Inside a robot's elbow a 400 W servo motor drives the forearm's roll by a toothed belt, and this part holds the motor and lets the belt be tensioned. Take the roll axis as zero, with y up. The housing offers four M5 threads at (±33, ±10). The motor's axis lies 51.8 mm below zero; it has a 50 mm pilot and four M5 holes on a 70 mm circle. Tensioning needs 5 mm of travel along the line between the axes. A 27 mm cable sleeve, which turns with the forearm, passes through at zero. Two M4 posts for a cable clamp stand at (±21.5, 0), and an earth lug needs an M4 thread at (21, 15). The belt pulls with about 110 N at peak torque. 400 a year.

The job is flat: two hole patterns at an adjustable distance. So it is one 5 mm mild steel plate, laser cut, with its threads tapped in a jig and zinc-plated.

Four upright slots, 5.5 × 10.5 mm, give the 5 mm of travel. The opening for the sleeve is a slot too, 30 × 35 mm, so the plate can slide without touching it. Screws with captive washers bridge the slots.

The motor's pilot sits in a 50.6 mm hole. That is loose, but the belt's tension, not the pilot, sets the distance here. The motor's M5 screws get about six turns in the 5 mm thickness.

The outline is 77 mm wide at the housing screws and narrows to 62 mm round the motor. Posts and earth lug use threads in the same plate, so no further bracket is needed.

CAD program (build123d, mm):

```python
"""Roll motor plate."""

import math
from collections import namedtuple
from build123d import *

PITCH = {3: 0.5, 4: 0.7, 5: 0.8, 6: 1.0, 8: 1.25, 10: 1.5, 12: 1.5, 36: 1.5}  # M12 and M36 are fine threads
CLEAR = {3: 3.4, 4: 4.5, 5: 5.5, 6: 6.6, 8: 9, 10: 11}
Motor = namedtuple("Motor", "frame flange length cap cap_length pilot pilot_length pcd screw shaft shaft_length key watts grams")
MOTORS = {
    1: Motor(100, 10, 120, 60, 30, 95, 3, 115, 8, 19, 36, 6, 1500, 6200),
    2: Motor(130, 10, 118, 70, 30, 110, 5, 145, 8, 22, 55, 6, 2000, 9200),
    3: Motor(80, 8, 115, 54, 28, 70, 3, 90, 6, 19, 35, 6, 1000, 3500),
    4: Motor(60, 7, 108, 42, 24, 50, 3, 70, 5, 14, 30, 5, 400, 1700),
    5: Motor(60, 7, 80, 42, 24, 50, 3, 70, 5, 14, 26, 5, 200, 1300),
    6: Motor(40, 5, 95, 26, 20, 30, 2.5, 46, 4, 8, 25, 3, 100, 650),
}
BELT_PITCH = 3
SMALL_TEETH = 36
LARGE_TEETH = 54
ROLL_BELT_TEETH = 80
MOTOR_PLATE_T, SLOT_TRAVEL = 5, 5
WAIST_BUNDLE = 30
ARM_BUNDLE = 23
ROLL_BUNDLE = 13
WRIST_BUNDLE = 10
Clamp = namedtuple("Clamp", "bundle wall height foot screw offset pitch")
CLAMPS = {
    "Harness": Clamp(WAIST_BUNDLE, 3.5, 14, 16, 5, 8, 78),
    "Hood": Clamp(ARM_BUNDLE, 3, 14, 12, 4, -8, 46),
    "Roll": Clamp(ROLL_BUNDLE, 3, 12, 12, 4, 0, 43),
    "Wrist": Clamp(WRIST_BUNDLE, 2, 8, 9, 4, 0, 25),
}
FOOT_SCREWS = {name: [(c.offset, way * c.pitch / 2) for way in (1, -1)] for name, c in CLAMPS.items()}
J4_LUG_Y = 33
J4_LUG_PITCH = 20
ROLL_SLEEVE_D = 27
PLATE_EARTH = (21, 15)


def polar(r, angle):
    return r * math.cos(math.radians(angle)), r * math.sin(math.radians(angle))


def circle(pcd, count, start=0):
    return [polar(pcd / 2, start + 360 * k / count) for k in range(count)]


def corners(x, y):
    return [(x, y), (-x, y), (-x, -y), (x, -y)]


def outline(points, radii):
    """A polygon with a radius at each corner, or one for all."""
    radii = radii if isinstance(radii, (list, tuple)) else [radii] * len(points)
    with BuildSketch() as sketch:
        turning = sum(a[0] * b[1] - b[0] * a[1] for a, b in zip(points, [*points[1:], points[0]]))
        Polygon(*(points if turning > 0 else points[::-1]), align=None)
        for point, r in zip(points, radii):
            if r:
                fillet(sketch.vertices().sort_by_distance((*point, 0))[0], r)
    return sketch.face()


def motor_holes(axis):
    return circle(MOTORS[axis].pcd, 4, 45)


def belt_centres(teeth, first, second):
    """The distance between two pulleys that a belt of so many teeth gives."""
    spare = (teeth - (first + second) / 2) * BELT_PITCH
    return (spare + math.sqrt(spare**2 - 2 * ((second - first) * BELT_PITCH / math.pi) ** 2)) / 4


ROLL_CENTRES = belt_centres(ROLL_BELT_TEETH, SMALL_TEETH, LARGE_TEETH)
J4_LUG_SCREWS = corners(J4_LUG_Y, J4_LUG_PITCH / 2)
Plate = namedtuple("Plate", "outline radius thickness cuts taps", defaults=[()])


def shifted(points, by):
    return [(x + by[0], y + by[1]) for x, y in points]


def rounds(points, d):
    return [(point, d, d, d / 2) for point in points]


J4_PLATE = [(14, 25), (38.5, 21), (38.5, -21), (31, -31), (31, -ROLL_CENTRES - 31)]
ROLL_POSTS = [(y, 0) for _, y in FOOT_SCREWS["Roll"]]
ROLL_MOTOR_PLATE = Plate(J4_PLATE + [(-x, y) for x, y in J4_PLATE[::-1]], 6, MOTOR_PLATE_T,
                         [*((at, CLEAR[5], CLEAR[5] + SLOT_TRAVEL, CLEAR[5] / 2) for at in J4_LUG_SCREWS), ((0, 0), ROLL_SLEEVE_D + 3, ROLL_SLEEVE_D + 3 + SLOT_TRAVEL, (ROLL_SLEEVE_D + 3) / 2), *rounds([(0, -ROLL_CENTRES)], MOTORS[4].pilot + 0.6)],
                         [(shifted(motor_holes(4), (0, -ROLL_CENTRES)), 5, PITCH[5]), ([PLATE_EARTH, *ROLL_POSTS], 4, PITCH[4])])


def cut_out(at, width, height, r):
    with BuildSketch() as shape:
        with Locations(at):
            if width == height == 2 * r:
                Circle(r)
            elif min(width, height) == 2 * r:
                SlotOverall(max(width, height), 2 * r, rotation=90 * (height > width))
            else:
                RectangleRounded(width, height, r)
    return shape.face()


def blank(plate):
    return outline(plate.outline, plate.radius) if plate.outline else cut_out(*rounds([(0, 0)], 2 * plate.radius)[0])


plate = ROLL_MOTOR_PLATE

with BuildPart() as part:
    with BuildSketch():
        add(blank(plate))
        add([cut_out(*cut) for cut in [*plate.cuts, *(hole for points, d, _ in plate.taps for hole in rounds(points, d))]], mode=Mode.SUBTRACT)
    extrude(amount=plate.thickness)

result = part.part
```
